In a laboratory instrument, a fixed plate with a heavy ring coil stands above a turning table. Three posts outside the table and one support through its centre carry the plate. This brief is for the three outer posts.

- Deck below and plate above are each 10 mm thick, with a 6.6 mm hole on the post's axis. The gap between them is 160 mm.
- The table's edge sweeps past 22 mm from the axis of the nearest post.
- Plate, coil and fittings weigh about 20 kg. Allow 50 N a post downwards, and 50 N sideways at the top when the instrument is tipped for moving.
- A round head enters the coil's bore with 2 mm all round, so the plate must be level. Neighbouring posts stand 309 and 318 mm apart.
- Spills of buffer and wiping with 70% ethanol must not harm them.
- Yearly need: 450.

What counts here is equal length and a firm foot; strength is plentiful. If two posts 318 mm apart differed by 0.1 mm, the coil would lean by 0.03 mm in 100 mm of height, which is small beside the head's 2 mm gap.

Each post is a 28 mm bar, 160 mm long, with square ends. Its edge stays 8 mm clear of the table. If one post had to take its 50 N sideways as a cantilever, the foot would see 50 x 160 = 8,000 N mm. With 14 mm from axis to edge, that adds about 570 N to the screw, well within what an M6 can clamp. A thin post would have a shorter lever there and would load the screw more.

Both ends have an M6 thread 12 mm deep on the axis. M6 x 20 screws through the 10 mm plates use 10 mm of it.

Aluminium 6061 bar needs only facing, drilling and tapping on a lathe; the outside stays as drawn. Anodising protects it from buffer and ethanol.

The model, in build123d:

```python
"""Post."""

from functools import cache
from build123d import *

TUBE_H = 50
FRAME_Z = 45
PLATE = 10  # deck, table and magnet plate
DECK_Z = FRAME_Z + TUBE_H
DECK = DECK_Z + PLATE
SHELF_Z = 265
POST_D = 28
CUT = Mode.SUBTRACT
FLIP = Rot(180, 0, 0)
COARSE = {3: 0.5, 4: 0.7, 5: 0.8, 6: 1, 8: 1.25, 10: 1.5}


def disc(d, z0, z1, at=((0, 0),), mode=Mode.ADD):
    with Locations(*[(x, y, (z0 + z1) / 2) for x, y in at]):
        Cylinder(d / 2, z1 - z0, mode=mode)


@cache
def turned(*profile):
    with BuildPart() as p:
        with BuildSketch(Plane.XZ):
            Polygon(*profile, align=None)
        revolve(axis=Axis.Z)
    return p.part


def tap(d, depth, places):
    """A thread of that depth below each place, with its core hole and drill point."""
    core, floor = (d - COARSE[d]) / 2, -depth - 2 * COARSE[d]
    tool = turned((0, 0), (d / 2, 0), (d / 2, -depth), (core, -depth), (core, floor), (0, floor - 0.6 * core))
    with Locations(*places):
        add(tool, mode=CUT)


top = SHELF_Z
d = POST_D
length = top - DECK
thread = 6
depth = 12

with BuildPart() as p:
    disc(d, 0, length)
    tap(thread, depth, [FLIP, Pos(Z=length)])

result = p.part
```
